- We need the rear body of a 32 A, 400 V supply plug: handhold, terminal cover and anchor for the lead.
- Depths from the plug's mouth; angles anticlockwise from its key, seen from the front.
- Shroud: joint at 48 mm, 65 mm spigot to 59 mm. Its lugs reach 34.2 mm off the axis, 52 to 55.4 mm deep: 9.7 mm wide at 81°, 7.3 mm at 259°. Turning the grip 18.5° anticlockwise locks them. A sprung tooth, 6.7 × 3 mm, at 189° and 54.5 mm deep, is freed by screwdriver.
- Terminal screws reach 26.9 mm off the axis at 63 mm.
- Lead: 16.5 mm. Its rubber sleeve and 33.6 mm collet seat at 117 mm.
- Nut: M40 × 2 thread from 120 mm, with 6 mm free ahead for tightening.
- Socket lid: hooks on at 180°, 98 mm deep, up to 41 mm off the axis, against a 100 N tug.
- Outdoors, -20 to +45 °C, IP44 mated; 20,000 yearly.

The terminal screws set the girth: 26.9 mm reach, about 0.8 mm of air and a 2.3 mm wall make a body 60 mm across. 

Flame-retardant PA6 takes knocks and insulates. It is injection moulded, split through the fin, with a core from each end. A slide at 180° forms the latch's pocket, its twin and the arrow on the collar, which the two halves could not release.

The ways in for the lugs are 10.3 and 7.9 mm wide, so the shroud enters one way only. The latch's pocket goes right through the collar, which lets a screwdriver reach the tooth. It has no seal, so IP44 is to be tested.

The lid hooks behind a fin. Pockets in its sides leave a 2.4 mm web instead of up to 8.5 mm of solid plastic. With 100 N acting 11 mm out, the web's 18 mm height alone would see 1100 / (2.4 × 18² / 6) = 8 MPa.

In the neck, a 3 mm web with a 19 mm hole backs the rubber sleeve. The thread starts at 114 mm, which leaves 6 mm free for tightening the nut.

CAD program (CadQuery, mm):

```python
"""Plug grip."""

from math import cos, radians, sin, tan
import cadquery as cq

WALL = 3
CABLE_D = 16.5
FLANGE_R, PLUG_JOINT, SPIGOT_R, SPIGOT_END = 37, -48, 32.5, -59
LUG_AT, LUG_R, SLOT_W, TWIST = -52, 34.2, 22, 18.5  # twist lock: top and reach of its lugs, width of their slots, its turn
LUGS = {0: (0.6, 10.3), 180: (3, 10.3)}  # unlike in width, so that the grip goes on one way only
POCKET_Y, POCKET_W, POCKET_Z, POCKET_H = 5.5, 7, -54.5, 3.5  # the latch springs into one of them
COLLAR_R, BODY_R, NECK_R, NECK_END = 35.7, 30, 20, -132
SHOULDER_Z, SHOULDER_SLOPE, DIVE, DIVE_FROM, DIVE_TO = -74.5, 52, 22, 56, 9  # the shoulder sweeps down by DIVE between these angles from the fin
RIB_Z, RIB_T, RIB_R = -96.5, 2.6, 24.5
FIN_R, FIN_TOP, FIN_TIP, FIN_BOW, FIN_W, FIN_WEB = 43.5, -73, -101, 32, (8.5, 5), 2.4  # its width at root and tip
NUT_THREAD = -120
NECK_THREAD = NUT_THREAD + 6  # room to tighten the nut
SLEEVE_SEAT = -117


def turned(*points):
    """A profile of (r, z) points, revolved about z."""
    return cq.Workplane("XZ").polyline(points).close().revolve(360, (0, 0, 0), (0, 1, 0))


def post(d, start, end, draft=0.6):
    """A round boss or core pin that is d across at its end and grows toward its start."""
    return turned((0, start), (d / 2 + abs(end - start) * tan(radians(draft)), start), (d / 2, end), (0, end))


def lug(turn, low, high, grow=0):
    """A lug of the twist lock between two heights."""
    near, far = LUGS[turn]
    sector = (
        cq.Workplane("XY", origin=((near + far) / 2, (SPIGOT_R - 3 + FLANGE_R) / 2, low))
        .rect(far - near + 4 * grow, FLANGE_R - SPIGOT_R + 3)
        .extrude(high - low)
    )
    return (
        post(2 * (LUG_R + grow), low, high, 0)
        .intersect(sector)
        .cut(post(2 * SPIGOT_R - 2, low, high, 0))
        .rotate((0, 0, 0), (0, 0, 1), turn)
    )


def latch_tooth(low, high, grow):
    """A ramp to close, a square end against opening; it springs 1.5 mm with 12 N"""
    near, far = POCKET_W / 2 - POCKET_Y - 0.2, 0.15 - POCKET_W / 2 - POCKET_Y
    return (
        cq.Workplane("XY", origin=(0, 0, low))
        .polyline([(1 - SPIGOT_R, near), (0.1 - SPIGOT_R, near), (0.4 - LUG_R, near - 3), (1.2 - LUG_R, far), (2 - SPIGOT_R, far)])
        .close()
        .offset2D(grow, "intersection")
        .extrude(high - low)
    )


def shoulder(inset):
    """What lies under the chamfer from body to neck, which sweeps down on both sides of the fin."""
    first, run, steps = DIVE_TO - 2 * inset, BODY_R - NECK_R + 1, 58
    slope = tan(radians(SHOULDER_SLOPE))
    sections = []
    for k in range(steps + 1):
        turn = first + (360 - 2 * first) * k / steps
        near = max(1 - (min(turn, 360 - turn) - first) / (DIVE_FROM - DIVE_TO), 0)
        r, z = BODY_R - inset, SHOULDER_Z + inset / 3 - DIVE * near ** 3
        corners = [(1, slope), (-run, -run * slope), (-run, -DIVE - 5), (1, -DIVE - 5)]
        section = cq.Wire.makePolygon([cq.Vector(r + x, 0, z + y) for x, y in corners], close=True)
        sections.append(section.rotate(cq.Vector(0, 0, 0), cq.Vector(0, 0, 1), 180 + turn))
    return cq.Workplane(obj=cq.Solid.makeLoft(sections))


def fin():
    """The socket's lid hooks behind it. Its lower flange runs on round the neck as a rib."""
    root, under, (wide, narrow) = 2 - BODY_R, RIB_Z - RIB_T / 2, FIN_W
    ring_x, ring_y = RIB_R * cos(radians(127)), RIB_R * sin(radians(127))
    ring = (
        cq.Workplane("XY", origin=(0, 0, RIB_Z))
        .moveTo(ring_x, -ring_y)
        .threePointArc((RIB_R, 0), (ring_x, ring_y))
        .lineTo(3 - FIN_R, 0)
        .close()
        .extrude(RIB_T, both=True)
    )
    rib = (
        cq.Workplane("YZ", origin=(0, 0, RIB_Z))
        .polyline([(0, RIB_T / 2), (-BODY_R, RIB_T / 3), (-BODY_R, -RIB_T / 3), (0, -RIB_T / 2), (BODY_R, -RIB_T / 3), (BODY_R, RIB_T / 3)])
        .close()
        .extrude(FIN_R, both=True)
        .intersect(ring)
    )
    wedge = (
        cq.Workplane("XY", origin=(0, 0, FIN_TIP))
        .polyline([(root, wide / 2), (-FIN_R - 1, narrow / 2), (-FIN_R - 1, -narrow / 2), (root, -wide / 2)])
        .close()
        .extrude(FIN_TOP - FIN_TIP)
    )
    blade = (
        cq.Workplane("XZ")
        .moveTo(root, FIN_TOP)
        .radiusArc((-FIN_R, FIN_TIP), -FIN_BOW)
        .lineTo(2.5 - FIN_R, FIN_TIP)
        .radiusArc((7 - FIN_R, under), 5)
        .lineTo(root, RIB_Z)
        .close()
        .extrude(wide / 2, both=True, taper=2)
        .intersect(wedge)
    )
    # a pocket in each side, drawn at its wide outer end
    pocket = (
        cq.Workplane("XZ", origin=(0, FIN_WEB / 2 + wide / 2, 0))
        .moveTo(-BODY_R - 0.3, FIN_TOP - 4)
        .radiusArc((2.3 - FIN_R, under + RIB_T), 2 - FIN_BOW)
        .lineTo(-BODY_R - 0.3, under + RIB_T)
        .close()
        .offset2D(wide / 2 * tan(radians(2)), "intersection")
        .extrude(wide / 2, taper=2)
    )
    return blade.cut(pocket).cut(pocket.mirror("XZ")).union(rib)


def grip_room():
    room = (
        turned((0, PLUG_JOINT), (SPIGOT_R + 0.25, PLUG_JOINT), (SPIGOT_R + 0.1, SPIGOT_END - 0.3), (BODY_R - 2.3, SPIGOT_END - 0.3), (BODY_R - 2.7, RIB_Z + 3), (0, RIB_Z + 3))
        .cut(shoulder(2.5))
        .union(post(2 * NECK_R - 5.6, SPIGOT_END, SLEEVE_SEAT + WALL))
    )
    # ways in for lugs and latch
    ways = [lug(turn, LUG_AT - 3.7, PLUG_JOINT, 0.15) for turn in LUGS]
    ways.append(latch_tooth(POCKET_Z - POCKET_H / 2, PLUG_JOINT, 0.2))
    for way in ways:
        room = room.union(way.rotate((0, 0, 0), (0, 0, 1), TWIST))
    return room


def collet_room():
    return post(2 * NECK_R - 6, NECK_END, SLEEVE_SEAT, 0.6).union(post(CABLE_D + 2.5, SLEEVE_SEAT, SLEEVE_SEAT + WALL, 0))


def pry_pockets():
    """Beside the fin; through one a screwdriver presses the latch in."""
    return (
        cq.Workplane("YZ", origin=(2 - SPIGOT_R, 0, POCKET_Z))
        .pushPoints([(-POCKET_Y, 0), (POCKET_Y, 0)])
        .rect(POCKET_W, POCKET_H)
        .extrude(-COLLAR_R)
    )


def index_mark():
    """The arrow that shows where the latch goes in."""
    return (
        cq.Workplane("YZ", origin=(2 - SPIGOT_R, -POCKET_Y - POCKET_W, POCKET_Z - 0.5))
        .transformed(rotate=(0, 0, 90))
        .polygon(3, 2 * 2.6)
        .extrude(-COLLAR_R)
    )


# slots for the lugs
slot = (
    cq.Workplane("XZ", origin=(0, COLLAR_R + 1, LUG_AT - 1.8))
    .sketch()
    .rect(SLOT_W, 4)
    .vertices()
    .fillet(1)
    .finalize()
    .extrude(7, taper=1)
)

grip = (
    turned((0, PLUG_JOINT), (COLLAR_R, PLUG_JOINT), (COLLAR_R, SPIGOT_END + 0.5), (COLLAR_R - 2, SPIGOT_END - 2.4), (BODY_R, SPIGOT_END - 3), (BODY_R, RIB_Z), (0, RIB_Z))
    .cut(shoulder(0))
    .union(turned((0, SHOULDER_Z), (NECK_R + 0.1, SHOULDER_Z), (NECK_R + 0.1, NECK_THREAD + 1), (NECK_R, NECK_THREAD), (NECK_R, NECK_END), (0, NECK_END)))
    .union(fin())
    .union(index_mark().intersect(post(2 * COLLAR_R + 0.8, PLUG_JOINT, SPIGOT_END, 0)))
    .cut(grip_room())
    .cut(collet_room())
    .cut(pry_pockets())
    .cut(slot)
    .cut(slot.mirror("XZ"))
)

result = grip
```
